The socket joins a gauge stand's arm to the ball on its base. Positions are along the socket's axis from the ball's centre, positive towards the stud.

1. Ball 17 mm, on a stud neck of 10.5 mm. The stud must tilt about 30 degrees any way, and 90 degrees to two opposite sides.
2. A cup of 17.8 mm diameter, between -10 and -6, clamps the ball forward with up to 4.2 kN.
3. The arm's end, 17.95 mm in diameter, enters from behind and must spin in the socket when unclamped.
4. A ring of 1.6 mm round wire at -18 sits in a half-round groove in the arm and carries the clamping force back. It must open over the arm's end during fitting, yet never leave its groove under load.
5. With the arm level, everything must stay within 15 mm of the socket's axis.

Coolant and chips get in. 4,000 a year.

The ball can only enter from behind, so an 18 mm bore runs forward to a seat that closes to a 16 mm throat. The seat has the ball's own 8.5 mm radius, so the ball bears on a band and not on an edge. After slotting, about 43 mm² of band remains. With friction of 0.15 the wedge force there is some 11 kN, or 260 MPa. Alloy steel 42CrMo4, yielding at about 750, carries that.

A mouth flared at 32 degrees gives the tilt all round. A 13 mm slot through both sides takes the neck to level; its width suits one milling cutter.

The ring's groove has two zones. Towards the ball there is room for the wire to open over the arm's end. Behind that, a 30 degree ramp leads down to a round seat, so clamping force draws the ring into the arm's groove and shuts it there.

The outside is 28 mm, leaving 1 mm of clearance. The socket is turned, slotted and blackened.

CAD program (CadQuery, mm):

```python
"""Lower socket. The seat has the ball's own radius, so the hard ball bears on its face and not on the throat's edge."""

import cadquery as cq
from math import asin, cos, radians, sin, tan

PLAY = 0.05


class LOWER:
    ball, neck = 17, 10.5
    socket, rear, rear_d, blend, mouth, lip, slot, slot_end = 28, 21.5, 21, 9, 7.5, 1.5, 13, 7
    flare, bore, wire, ring_at = 32, 18, 1.6, 18  # inside the socket


BREAK = 0.3
SEAT_LEAD = 6
WEDGE = 30
RING_ROOM = 1.45


def throat(arm):
    """(radius, z) where a socket's seat meets its flared mouth."""
    angle = asin((arm.neck + 2 * PLAY) / arm.ball) + radians(arm.flare)
    return arm.ball / 2 * sin(angle), arm.ball / 2 * cos(angle)


def mouth_r(arm):
    r, z = throat(arm)
    return r + (arm.mouth - z) * tan(radians(arm.flare))


def seat_entry(arm):
    """(radius, z) where a socket's bore begins to narrow, and where that cone runs into the ball's seat."""
    r, z = arm.ball / 2 * cos(radians(SEAT_LEAD)), arm.ball / 2 * sin(radians(SEAT_LEAD))
    return (arm.bore / 2, z - (arm.bore / 2 - r) / tan(radians(SEAT_LEAD))), (r, z)


def ring_groove(arm):
    """(radius, z) along a socket's groove, from behind: a seat of the wire's radius, a ramp, and room for the ring to open
    while the arm's end passes. The clamping force draws the ring down the ramp, which shuts it into the arm's groove."""
    r, wire, root = arm.bore / 2, arm.wire / 2, arm.bore / 2 + arm.wire + PLAY
    seat = r + wire * cos(radians(WEDGE)), -arm.ring_at - wire * sin(radians(WEDGE))
    return [(r, -arm.ring_at - wire), seat, (root, seat[1] + (root - seat[0]) / tan(radians(WEDGE))), (root, RING_ROOM * arm.wire - arm.ring_at)]


arm = LOWER

bore, outer, (narrowing, seat), groove = arm.bore / 2, arm.socket / 2, seat_entry(arm), ring_groove(arm)

# a point on the ball's seat and one on the wire's seat, between the ends of their arcs
on_seat = arm.ball / 2 * cos(radians(2 * SEAT_LEAD)), arm.ball / 2 * sin(radians(2 * SEAT_LEAD))
on_wire = bore + arm.wire / 2 * cos(radians(2 * WEDGE)), -arm.ring_at - arm.wire / 2 * sin(radians(2 * WEDGE))

socket = (
    cq.Workplane("XZ")
    .moveTo(mouth_r(arm), arm.mouth)
    .lineTo(outer - arm.lip, arm.mouth)
    .tangentArcPoint((outer, arm.mouth - arm.lip), relative=False)
    .lineTo(outer, arm.blend - arm.rear)
    .tangentArcPoint((arm.rear_d / 2, -arm.rear), relative=False)
    .lineTo(bore + BREAK, -arm.rear)
    .lineTo(bore, BREAK - arm.rear)
    .lineTo(*groove[0])
    .threePointArc(on_wire, groove[1])
    .lineTo(*groove[2])
    .lineTo(*groove[3])
    .lineTo(bore, groove[3][1])
    .lineTo(*narrowing)
    .lineTo(*seat)
    .threePointArc(on_seat, throat(arm))
    .close()
    .revolve(360, (0, 0), (0, 1))
)

slot = (
    cq.Workplane("XZ")
    .center(0, arm.socket - arm.slot_end - outer + outer)
    .slot2D(2 * arm.socket, arm.slot, 90)
    .extrude(arm.socket, both=True)
)

result = socket.cut(slot)
```
